A thigh wrap hangs from the belt on the outside of the left hip, so that it does not slide down when the wearer walks. You are designing the upper, adjustable part of that hanger; an elastic strap below it takes up the hip's motion.

Datum: the bar of a plastic ring over the hip joint, 3.5 mm wide and 3 mm thick, with room for 25 mm webbing. The belt's bound lower edge is about 60 mm above it, and an aluminium strip on the belt crosses about 75 mm above it, which must stay clear. A three-bar slide for two plies of 1.5 mm webbing sits 25 mm above the bar. The load is the wrap's weight and the elastic's light pull, not the lifting force. Hire users adjust it often, in rain and sweat. 1,000 pieces a year.

Adjusting must not stretch or fray it, so it is polyester webbing with woven edges, 25 × 1.5 mm, cut from the roll with a hot knife, which seals the ends that the woven edges do not protect. It is cut about 150 mm long.

The fixed end runs 73 mm up from the ring. That laps the belt's lower edge by about 13 mm, enough for a bar tack through the binding, and still ends below the aluminium strip.

The other end turns round the ring's bar and comes back up through the slide. Its 36 mm lap and the fold beyond it leave about 26 mm standing out above the slide, to grip when the wrap is raised or lowered. With the slide on the double ply, the wearer sets the height from outside without unthreading anything, as long as the tail stays in the slide. To keep it there, the tail's last 10 mm is folded back and stitched once it is threaded. A plain end after the 36 mm lap would be drawn into the slide with the wrap lowered by 14 mm, and could slip out. The fold and the ply beside it are 4.5 mm thick, too much for a slide made for two plies, and the wrap can still be lowered by 14 mm. The fold reaches about 58 mm up from the ring, while the ply under it begins to bend out onto the belt at about 52 mm, so the fold leans out by 10 degrees to clear it.

The model, in CadQuery:

```python
"""Left hip strap, placed as it is worn: x to the wearer's left, y backward, z up from the lower edge of the thigh wrap.
The middle of the ring's bar, the datum, lies at about (175, 12, 323)."""

import math
import cadquery as cq

LOAD_WEB = 1.5
MEDIUM = 25
TAPE = 0.5
PLY_GAP = 0.1  # between two plies of one strap
BAR = 3  # the bars that webbing turns round
RAMP = 30  # the slope at which a returning ply comes down
WEB_BAR = 3.5
HIP_X = 94
HIP_Y = 5
BUCKLE_AT = (107, -93, 387)
BELT_SIDE_ANGLE = 66
WRAP_SLOPE = 6.2
WRAP_OUTER_TURN = [(150, 72, 153, 25), (120, 73, 159, 58), (90, 73, 161, 35), (62, 73, 154, 35), (34, 73, 147, 60), (6, 73, 143, 60), (-22, 73, 141, 60)]
SIDE_STRAP_Z, SIDE_STRAP_LEAN, SIDE_STRAP_PLANE = 118, -1, ((178, HIP_Y, 260), 72, 7.5)
SIDE_STRAP_R, SIDE_RING_AT, SIDE_RING_SLOT = 30, 197, 8  # the ring lies over the hip's axis
HIP_LAP = 36
HIP_HEM, HIP_HEM_LEAN = 10, 10  # the tail's stitched fold, and the angle at which it clears the strap's bend onto the belt
HIP_STRAP_TILT, HIP_STRAP_LENGTH = 8.5, 73

UP = cq.Vector(0, 0, 1)


def facing(point, azimuth, elevation=0):
    """The plane through a point that looks so far to the left of straight ahead, and so far up; its x is level."""
    a, e = math.radians(azimuth), math.radians(elevation)
    return cq.Plane(point, (math.cos(a), math.sin(a), 0), (math.sin(a) * math.cos(e), -math.cos(a) * math.cos(e), math.sin(e)))


def along(plane, point, turn):
    """The plane a tape's thickness above, with its origin over a point, and its x turned."""
    spot = plane.toLocalCoords(cq.Vector(point))
    return cq.Plane(cq.Location(plane) * cq.Location((spot.x, spot.y, TAPE)) * cq.Location((0, 0, 0), (0, 0, 1), turn))


def fold_onto(place, plane, radius):
    """A rolled bend that brings a flat strap onto a plane: the way square to its line, how far along that way it begins,
    its length, and where the flat lies that leaves it."""
    goal = cq.Plane(place.inverse * cq.Location(plane))
    sign, lean = math.copysign(1, -goal.origin.z), cq.Vector(goal.zDir.x, goal.zDir.y, 0)
    angle, way = goal.zDir.getAngle(UP), lean.normalized() * sign
    start = goal.origin.dot(goal.zDir) / lean.dot(way) - radius * math.tan(angle / 2)
    length = angle * radius
    axis = way * start - UP * (sign * radius)
    turn = cq.Location(cq.Vector(0, 0, 0), UP.cross(way), math.degrees(sign * angle))
    after = place * cq.Location(axis) * turn * cq.Location(axis * -1 - way * length)
    return way, start, length, after


def side_line(steps, height):
    """A strap seen from the side, at a height over its back: its first point, then the middle and the end of each step.
    A step is a straight run or a bend (angle, radius). A positive angle turns away from the show face."""
    x, z, heading = 0, 0, math.pi
    points = [(x + height * math.sin(heading), z - height * math.cos(heading))]
    for step in steps:
        for _ in range(2):
            if isinstance(step, tuple):
                angle, radius = math.radians(step[0]), math.copysign(step[1], step[0])
                x, z = x - radius * math.sin(heading), z + radius * math.cos(heading)
                heading += angle / 2
                x, z = x + radius * math.sin(heading), z - radius * math.cos(heading)
            else:
                x, z = x + step / 2 * math.cos(heading), z + step / 2 * math.sin(heading)
            points.append((x + height * math.sin(heading), z - height * math.cos(heading)))
    return points


# Up the outside of the hip, from the wrap to the ring
azimuth, radius = WRAP_OUTER_TURN[2][:2]
a = math.radians(azimuth)
outer = facing((HIP_X + radius * math.sin(a), HIP_Y - radius * math.cos(a), 0), azimuth, -WRAP_SLOPE)
side_start = along(outer, outer.origin + outer.yDir * SIDE_STRAP_Z, 90 + SIDE_STRAP_LEAN)
side_flat = fold_onto(cq.Location(side_start), facing(*SIDE_STRAP_PLANE), SIDE_STRAP_R)[3]

SIDE_RING = side_flat * cq.Location((SIDE_RING_AT + SIDE_RING_SLOT / 2, 0, 0))
HIP_EYE = (
    SIDE_RING
    * cq.Location(((SIDE_RING_SLOT + WEB_BAR) / 2, 0, LOAD_WEB + BAR / 2))
    * cq.Location((0, 0, 0), (0, 1, 0), HIP_STRAP_TILT)
    * cq.Location((-WEB_BAR / 2, 0, -LOAD_WEB - BAR / 2))
)
BELT_SIDE = facing(BUCKLE_AT, BELT_SIDE_ANGLE)


def make_left_hip_strap():
    """Bar-tacked to the belt's lower edge, below the aluminium strip. It runs round the ring and back through its slide, which sets the wrap's height.
    The tail's end is folded outward and stitched, too thick to run back through the slide."""
    eye = cq.Plane(HIP_EYE)
    half = MEDIUM / 2
    bend_r = SIDE_STRAP_R / 2
    belt = along(BELT_SIDE, (HIP_EYE * cq.Location((HIP_STRAP_LENGTH, 0, 0))).toTuple()[0], 0)
    way, start, length, belt_flat = fold_onto(HIP_EYE, belt, bend_r)

    def line_x(distance, y):
        """Where a line square to the bend's way crosses the strap's edge."""
        return (distance - y * way.y) / way.x

    # the flat between the ring and the bend
    body = (
        cq.Workplane(eye)
        .polyline([(0, -half), (line_x(start, -half), -half), (line_x(start, half), half), (0, half)])
        .close()
        .extrude(LOAD_WEB)
    )

    # round the ring's bar, down onto the strap, and the hem
    first, second = 2 * LOAD_WEB, LOAD_WEB
    slope = math.radians(RAMP)
    ramp_run = (BAR - PLY_GAP - (first + second) * (1 - math.cos(slope))) / math.sin(slope)
    steps = [
        (-180, BAR / 2 + LOAD_WEB), WEB_BAR,
        (-RAMP, first), ramp_run, (RAMP, second), HIP_LAP,
        (HIP_HEM_LEAN, 2 * LOAD_WEB), HIP_HEM, (180, PLY_GAP / 2), HIP_HEM,
    ]
    back, show = side_line(steps, 0), side_line(steps, LOAD_WEB)
    tail = cq.Workplane(cq.Plane(eye.origin, eye.xDir, eye.yDir * -1)).moveTo(*show[0])
    for points, order in ((back, steps), (show[::-1], steps[::-1])):
        tail = tail.lineTo(*points[0])
        for step, middle, end in zip(order, points[1::2], points[2::2]):
            tail = tail.threePointArc(middle, end) if isinstance(step, tuple) else tail.lineTo(*end)
    tail = tail.close().extrude(half, both=True)

    # the bend onto the belt, askew to the strap, with z along the bend's axis
    low, high = [(y - start * way.y) / way.x for y in (-half, half)]
    skew = -way.y / way.x
    helix = cq.Wire.makeHelix(2 * math.pi * bend_r * skew, length * skew, bend_r, lefthand=True)
    ring = (
        cq.Workplane("XY")
        .circle(bend_r)
        .circle(bend_r - LOAD_WEB)
        .extrude(2 * MEDIUM)
        .rotate((0, 0, 0), (0, 0, 1), 180)
    )
    bend = (
        cq.Workplane("XZ")
        .center(bend_r - LOAD_WEB / 2, (low + high) / 2)
        .rect(2 * LOAD_WEB, high - low)
        .sweep(helix, isFrenet=True)
        .intersect(ring)
    )
    bend_axis = cq.Plane(way * start + UP * bend_r, UP * -1, UP.cross(way))
    bend = cq.Workplane(obj=bend.val().moved(HIP_EYE * cq.Location(bend_axis)))

    # the end that lies on the belt
    end = start + length
    belt_end = (
        cq.Workplane(cq.Plane(belt_flat))
        .polyline([(line_x(end, -half), -half), (HIP_STRAP_LENGTH, -half), (HIP_STRAP_LENGTH, half), (line_x(end, half), half)])
        .close()
        .extrude(LOAD_WEB)
    )
    return body.union(tail).union(bend).union(belt_end)


result = make_left_hip_strap()
```
